In a robot's wrist, a 20 mm torch lead passes through a hollow steel spindle that turns around it. The lead needs a lining that does not wear its jacket.

Datum: wrist centre, z forward along the spindle's axis.
- Spindle: 40 mm bore from z = 17.5 to 90. At its front the bore widens to 44.2 mm for the last 2 mm.
- In front of it: a flange with a 40 mm bore, its face at z = 90.2.
- Behind it: a slot in the wrist, ending at z = 16.5, where the lead enters at an angle as the wrist bends up to ±135°.
- The spindle rolls ±205° at up to 700°/s.
- The lining must stay put without glue and be replaceable.
- The lead should keep at least 34 mm of free bore.
- 400 a year.

PTFE slides on a rubber jacket with little friction and needs no grease, which would collect dust here. At 400 a year it is turned from tube, with no mould to pay for.

The sleeve is 39.8 mm outside, a loose fit in the spindle, and 36 mm inside. That leaves 8 mm round the lead on every side, and inside the spindle the 1.9 mm wall is backed by steel.

A collar 44 mm across and 2 mm thick drops into the spindle's wider mouth. The flange in front shuts it in with 0.2 mm of play, so there is neither screw nor glue, and taking off the flange frees the sleeve.

At the rear it runs on to z = 14.5, which is 3 mm past the spindle and 2 mm past the wall of the slot. The lead therefore bends over plastic and never over a steel edge. That end of the bore is rounded by 1.5 mm, since the lead presses hardest there.

The model, in OpenSCAD:

```openscad
// Wrist sleeve. Lines the spindle for the torch cable.

$fn = 96;

WRIST_FACE = 86;
WRIST_GAP_END = 16.5;
FLANGE_BEARING = [60, 76, 8];
FLANGE_BEARING_X = WRIST_FACE - 6;

J6_BORE = 40;
HUB_X = FLANGE_BEARING_X + FLANGE_BEARING[2];  // where the tool flange clamps the bearing's inner ring
SPINDLE_END = HUB_X + 2;
SLEEVE_COLLAR = [44, 2];

sleeve_start = WRIST_GAP_END - 2;
inner_r = 18;
outer_r = J6_BORE / 2 - 0.1;
collar_r = SLEEVE_COLLAR[0] / 2;
collar_start = SPINDLE_END - SLEEVE_COLLAR[1];
entry_radius = 1.5;
outer_chamfer = 0.3;
inner_chamfer = 0.5;

// The section (radius, height), to revolve about Z.
J6_SLEEVE = concat(
    // rounded cable entry
    [for (i = [0 : 24])
        let (a = 180 + 90 * i / 24)
        [inner_r + entry_radius + entry_radius * cos(a),
         sleeve_start + entry_radius + entry_radius * sin(a)]],
    [
        [outer_r - outer_chamfer, sleeve_start],
        [outer_r, sleeve_start + outer_chamfer],
        [outer_r, collar_start],
        [collar_r, collar_start],
        [collar_r, SPINDLE_END],
        [inner_r + inner_chamfer, SPINDLE_END],
        [inner_r, SPINDLE_END - inner_chamfer]
    ]
);

rotate_extrude()
    polygon(J6_SLEEVE);
```
